Two aluminium finger brackets of a gripper are pulled together by an M2.5 stud with one of these nuts at each end, tightened to 0.3 N·m from outside. The nut sits in a blind seat in the bracket's side, 9 mm deep to a flat floor: 4.5 mm across for 8.5 mm, then 4.3 mm, with a 2.7 mm hole in the floor from which the stud stands out 4 mm. Nothing may project from the bracket's side, and 1,600 nuts are needed a year.

A hexagon with room for a socket won't go into a 4.5 mm seat, so this is a round sleeve nut with a screwdriver slot. I turn it from 303 stainless bar, tap it, and slit the end.

It is 4.2 mm in diameter, which passes the seat's 4.3 mm end, and 8.8 mm long, so it stops 0.2 mm below the bracket's side and the slot is easy to reach. The thread is 5 mm long for the stud's 4 mm, and the tapping drill goes to 6.3 mm. The slot is 1 mm wide and 1 mm deep, and solid metal remains between it and the drill's point.

At 0.3 N·m the stud pulls about 0.3 / (0.2 × 0.0025) = 600 N. Between the 0.2 mm chamfer and the floor's 2.7 mm hole the nut bears on 5.6 mm², or about 110 MPa, which the aluminium can take.

The part in CadQuery (millimetres):

```python
"""Joining nut. Slotted sleeve nut; its origin is the face that bears in the bracket."""

from math import radians, tan
import cadquery as cq

SMALL_BREAK = 0.2
DRILL_POINT = 140
STUD_D = 2.5
TIE_NUT_D, TIE_NUT_L, TIE_NUT_THREAD_L, TIE_NUT_DRILL_D, TIE_NUT_DRILL_L = 4.2, 8.8, 5, 2.05, 6.3
TIE_SLIT_W, TIE_SLIT_DEEP = 1, 1


def drilled(d, depth):
    """The room that a drill takes out."""
    tip = depth + d / 2 / tan(radians(DRILL_POINT / 2))
    return (
        cq.Workplane("XZ")
        .polyline([(0, 0), (d / 2, 0), (d / 2, depth), (0, tip)])
        .close()
        .revolve(360, (0, 0, 0), (0, 1, 0))
    )


nut = (
    cq.Workplane("XY")
    .circle(TIE_NUT_D / 2)
    .extrude(TIE_NUT_L)
    .edges("%CIRCLE")
    .chamfer(SMALL_BREAK)
)
nut = nut.cut(drilled(TIE_NUT_DRILL_D, TIE_NUT_DRILL_L))
nut = nut.cut(cq.Workplane("XY").circle(STUD_D / 2).extrude(TIE_NUT_THREAD_L))
nut = nut.cut(
    cq.Workplane("XY", origin=(0, 0, TIE_NUT_L - TIE_SLIT_DEEP))
    .box(2 * TIE_NUT_D, TIE_SLIT_W, TIE_SLIT_DEEP, centered=(True, True, False))
)

result = nut
```
